Inside the end of each drone arm sits the socket for the motor's plug. Something must hold it there, keep spray out of the arm, and come out by hand so that the motor can be plugged on.

Datum: the face toward the tube's open end, 55 mm inside it, on the tube's axis.
- Tube bore: 46 mm, smooth.
- Socket: body 24.2 x 14.2 mm with 3 mm corner radii. A 28 x 18 mm flange lies on the datum face, and snap barbs grip 14 mm behind it.
- Behind the socket come two 8 mm² power leads and a thin screened cable. Their soldered joints must not feel a pull.

When an arm is replaced, the socket stays on its lead and has to pass through the bare tube, so this piece must come off it without unsoldering. Crop chemicals and vibration are constant. Plan on 4,000 a year.

Sealing, gripping and opening all call for rubber. EPDM withstands water-based chemicals, though not oily ones, and compression moulding forms the bung with both its tails in one shot.

The body is a plug 14 mm long, to suit the socket's barbs. It tapers from 48 mm at the outer face to 46 mm, so it starts easily in the 46 mm bore and tightens as it goes in. The opening is 24 x 14 mm, a little under the socket's size. Two pockets in the outer face, 11 mm deep, let the rubber give.

A slit from the opening to the rim lets the bung be spread and taken off the socket.

A tongue, 12 mm wide and 50 mm long, runs back beside the leads. They are tied to it 8 mm from its end, so that a pull goes into the rubber and not into the solder. As drawn this fails: the leads run straight from the tie to the socket, 40.1 mm of lead over 40 mm, and the copper goes taut at less than 1 N. At a modulus of about 5 MPa, 20 N stretches the tongue's 42 mm, of 54 mm² mean section, by 3 mm. The leads must be tied with 45 mm between the tie and the socket; the bore has room for their bow. These 5 mm of slack are used up at about 30 N. Toward the tube's end a 25 mm tab gives the fingers a hold; it stays 30 mm inside the tube.

The model, in CadQuery:

```python
"""Plug bung. Holds the motor's socket in the arm tube, and keeps spray out of it. It is drawn out by its tab, on the lead's slack, to plug the motor on by hand.
It opens at its slit and comes off the socket, so that an arm slides off its lead."""

import cadquery as cq

TUBE_D = 50
TUBE_WALL = 2
BUNG_L = 14
TONGUE_L = 50
TAB_L = 25


def rounded(x0, x1, y0, y1, r):
    """A rectangle with round corners, as a sketch."""
    return (
        cq.Sketch()
        .push([((x0 + x1) / 2, (y0 + y1) / 2)])
        .rect(x1 - x0, y1 - y0)
        .reset()
        .vertices()
        .fillet(r)
    )


bung = cq.Workplane("XY").circle((TUBE_D - 2 * TUBE_WALL + 2) / 2).extrude(BUNG_L, taper=4)

socket = cq.Workplane("XY").placeSketch(rounded(-12, 12, -7, 7, 3)).extrude(BUNG_L)
bung = bung.cut(socket)

pocket = (
    cq.Workplane("XY")
    .polyline([(-14, 11), (14, 11), (6, 18), (-6, 18)])
    .close()
    .extrude(BUNG_L - 3, taper=2)
)
bung = bung.cut(pocket).cut(pocket.mirror("XZ"))

# the lead is tied to this tongue
tongue = (
    cq.Workplane("XY")
    .placeSketch(rounded(-6, 6, -12.5, -7.2, 1.5))
    .extrude(TONGUE_L, taper=0.6)
    .translate((0, 0, BUNG_L))
)
bung = bung.union(tongue)

tab = (
    cq.Workplane("XY")
    .placeSketch(rounded(-6, 6, 18.6, 21.8, 1.2))
    .extrude(TAB_L, taper=0.6)
    .rotate((0, 0, 0), (1, 0, 0), 180)
)
bung = bung.union(tab)

slit = cq.Workplane("XY").center(18, 0).rect(16, 1.2).extrude(BUNG_L, taper=0.6)
bung = bung.cut(slit)

result = bung
```
